- Lower casing of a pull-chain lamp socket; visible, and held in the hand. 500,000 a year.
- Datum: mouth plane, z = 0; angles from the chain outlet.
- Inside: an insulating sleeve of 31.0 mm diameter through the mouth, and one of 33.1 mm from z = 25.5 to 50.9 that must stand on the casing.
- Chain guide, 6.8 mm wide, z = 35.8 to 44.8, at 0°. The interior enters from the top.
- A key 3.2 mm wide at 104°, from z = 40.3 up, brings in the bulb's torque.
- Above z = 44.3 a cap's skirt, 34.6 mm inside, goes over it. It has 20 inward lances at 18° pitch, one at 23°: 2.1 mm wide, 0.5 mm deep, tips up at z = 48.0.
- The cap must hold up to 118 N on one lance, come off by finger pinch, and earth this part. The sleeve is cut away at 23° and 203°.
- Dry rooms, bulb heat.

A thin metal tube with a step does most of this, so I draw it from 0.4 mm brass: 32 mm at the mouth, 34.2 mm above. The step between z = 23.3 and 25.8 carries the wider sleeve. What stands out sideways gets an opening to the rim: a 7.4 mm slot for the guide, 3.4 mm for the key.

Two opposite tongues, freed by slits to z = 29.4 and the chain slot, have a window each for a lance. They are set out 0.2 mm, so the catch lies against the skirt and loads the lance nearly end on. Pinched in by 0.6 mm, they clear its 0.5 mm depth. Seventeen notches, flared from 2.6 to 4.2 mm at the rim, guide as many lances in and take torque.

Four pips reach 0.15 mm beyond the skirt's inside and so press on it for the earth; lacquer stops short of the rim. The bead near the mouth is rolled in after drawing.

The model, in FreeCAD:

```python
"""Shell. Its first tongue is on +x, between the chain slot and a slit. The rim's openings are sheared along x or y, whichever is nearer."""

import FreeCAD as App
import Part
from FreeCAD import Vector
from math import atan2, copysign, cos, radians, sin, tan

SHEET, CAP_SHEET = 0.4, 0.5  # the cap is thicker, as two of its lances carry the chain's pull
MOUTH_R, WIDE_R, SKIRT_R = 16, 17.1, 17.8
SHELL_H = 50.9
CAP_Z = 44.3
CHAIN_Z = 40.3
BEAD = [(MOUTH_R, 7, 0.8), (17.1, 9.3, 3.3), (MOUTH_R, 11.6, 0.8)]
STEP = [(MOUTH_R, 23.3, 3), (WIDE_R, 25.8, 3), (WIDE_R, SHELL_H)]
SLOT_W, SLOT_Z = 7.4, 33.6
LANCES = 20
LANCE_Z = 1.7
LANCE_H = 2
CATCH_AT = 23
CATCH_W = 2.6
CATCH_PLAY = 0.15
SLIT_AT = 12.4
SLIT_W = 1.1
SLIT_Z = 30.5
SLIT_END = 2.2
NOTCH_W, NOTCH_Z, LEAD_W, LEAD_Z = 2.6, 46.2, 4.2, 49.3
PIPS, PIP_AT, PIP_Z, PIP_BALL, PIP_PRESS = 4, 45, 48.5, 1.6, 0.15
KEY_AT = 104
KEY_W = 3.2
PLAY = 0.2
SKIRT_IN, CATCH_Z = SKIRT_R - CAP_SHEET, CAP_Z + LANCE_Z + LANCE_H + CATCH_PLAY
SLITS = (SLIT_AT, 180 - SLIT_AT, 180 + SLIT_AT)
ORIGIN, UP = Vector(0, 0, 0), Vector(0, 0, 1)


def polar(r, angle, z=0):
    return Vector(r * cos(radians(angle)), r * sin(radians(angle)), z)


def bends(points, t):
    """Start, middle and end of each corner's arc, on a line t to the left of one through (x, y, corner radius)."""
    arcs = []
    for before, (x, y, r), after in zip(points, points[1:], points[2:]):
        a = atan2(y - before[1], x - before[0])
        b = atan2(after[1] - y, after[0] - x)
        side = copysign(1, b - a)
        reach = r * tan(abs(b - a) / 2)
        cx = x - reach * cos(a) - side * r * sin(a)
        cy = y - reach * sin(a) + side * r * cos(a)
        arcs.append([(cx + (side * r - t) * sin(h), cy - (side * r - t) * cos(h)) for h in (a, (a + b) / 2, b)])
    return arcs


def band(points, t):
    """Section of a sheet: a line through (x, y, corner radius), upright at both ends, thickened by t to its left."""
    (x0, y0), (x1, y1) = points[0][:2], points[-1][:2]
    corners = [
        [(x0, y0)],
        *bends(points, 0),
        [(x1, y1)],
        [(x1 - t, y1)],
        *(arc[::-1] for arc in reversed(bends(points, t))),
        [(x0 - t, y0)],
    ]
    corners = [[Vector(x, 0, y) for x, y in corner] for corner in corners]
    edges = []
    for corner, following in zip(corners, corners[1:] + corners[:1]):
        if len(corner) == 3:
            edges.append(Part.Arc(*corner).toShape())
        edges.append(Part.LineSegment(corner[-1], following[0]).toShape())
    return Part.Face(Part.Wire(edges))


def mirrored(half):
    """Half an outline, and its image across y = 0."""
    return [*half, *((x, -y) for x, y in reversed(half))]


def polygon_face(points):
    return Part.Face(Part.makePolygon([*points, points[0]]))


def wall(outline, t):
    """A drawn wall, t thick inside its outline."""
    return band(outline, t).revolve(ORIGIN, UP, 360)


def chain_slot():
    w, z, top = SLOT_W / 2, SLOT_Z + SLOT_W / 2, SHELL_H + 1
    start, end = Vector(0, -w, z), Vector(0, w, z)
    arc = Part.Arc(start, Vector(0, 0, SLOT_Z), end).toShape()
    sides = Part.makePolygon([end, Vector(0, w, top), Vector(0, -w, top), start])
    return Part.Face(Part.Wire([arc, *sides.Edges])).extrude(Vector(SKIRT_R, 0, 0))


def rim_cuts():
    """Openings in the shell's rim: the angle from the first tongue, and half the outline as (height, width from the middle)."""
    top, pitch = SHELL_H + 1, 360 / LANCES
    notch = [(NOTCH_Z, NOTCH_W / 2), (LEAD_Z, NOTCH_W / 2), (SHELL_H, LEAD_W / 2), (top, LEAD_W / 2)]
    catch = [(z, CATCH_W / 2) for z in (NOTCH_Z, CATCH_Z)]
    slit = [(z, SLIT_W / 2) for z in (SLIT_Z, top)]
    key = [(z, (KEY_W + PLAY) / 2) for z in (CHAIN_Z - PLAY, top)]
    return [*((k * pitch, notch if k % (LANCES // 2) else catch) for k in range(LANCES - 1)), *((angle, slit) for angle in SLITS), (KEY_AT - CATCH_AT, key)]


def tongue_head(r):
    """One face of a tongue, set out so that its catch lies on the skirt and loads the lance end on; above the catch it leads in"""
    section = polygon_face([Vector(r, 0, CAP_Z), Vector(r + SKIRT_IN - WIDE_R, 0, CATCH_Z), Vector(r, 0, SHELL_H)])
    return section.revolve(ORIGIN, UP, 2 * SLIT_AT).rotated(ORIGIN, UP, -SLIT_AT)


formed = True

shell = wall([(MOUTH_R, 0), *(BEAD if formed else []), *STEP], SHEET)
if formed:
    outside, inside = tongue_head(WIDE_R), tongue_head(WIDE_R - SHEET)
    for angle in (0, 180):
        shell = shell.fuse(outside.rotated(ORIGIN, UP, angle))
    for angle in (0, 180):
        shell = shell.cut(inside.rotated(ORIGIN, UP, angle))

shell = shell.cut(chain_slot().rotated(ORIGIN, UP, -CATCH_AT))

for angle, half in rim_cuts():
    along = 90 * round(angle / 90)
    squeeze = cos(radians(angle - along))  # the outline is set out square to the radius, and seen along x or y
    outline = polygon_face([Vector(-3, y * squeeze, z) for z, y in mirrored(half)])
    opening = outline.extrude(Vector(6, 0, 0)).rotated(ORIGIN, UP, along)
    shell = shell.cut(opening.translated(polar(WIDE_R - SHEET / 2, angle)))

for angle in SLITS:
    start = polar(WIDE_R - SHEET / 2, angle, SLIT_Z) - Vector(1, 0, 0)
    slit_end = Part.makeCylinder(SLIT_END / 2, 2, start, Vector(1, 0, 0))
    shell = shell.cut(slit_end)

if formed:
    pip_r = SKIRT_IN + PIP_PRESS - PIP_BALL
    core = Part.makeCylinder(WIDE_R - SHEET / 2, SHELL_H)
    # made on -x, so that the seams of the spheres face the axis
    centre = Vector(-pip_r, 0, PIP_Z)
    pip = Part.makeSphere(PIP_BALL, centre).cut(core)
    dimple = Part.makeSphere(PIP_BALL - SHEET, centre)
    for k in range(PIPS):
        turn = PIP_AT + k * 360 / PIPS + 180
        shell = shell.fuse(pip.rotated(ORIGIN, UP, turn))
        shell = shell.cut(dimple.rotated(ORIGIN, UP, turn))

result = shell
Part.show(result)
```
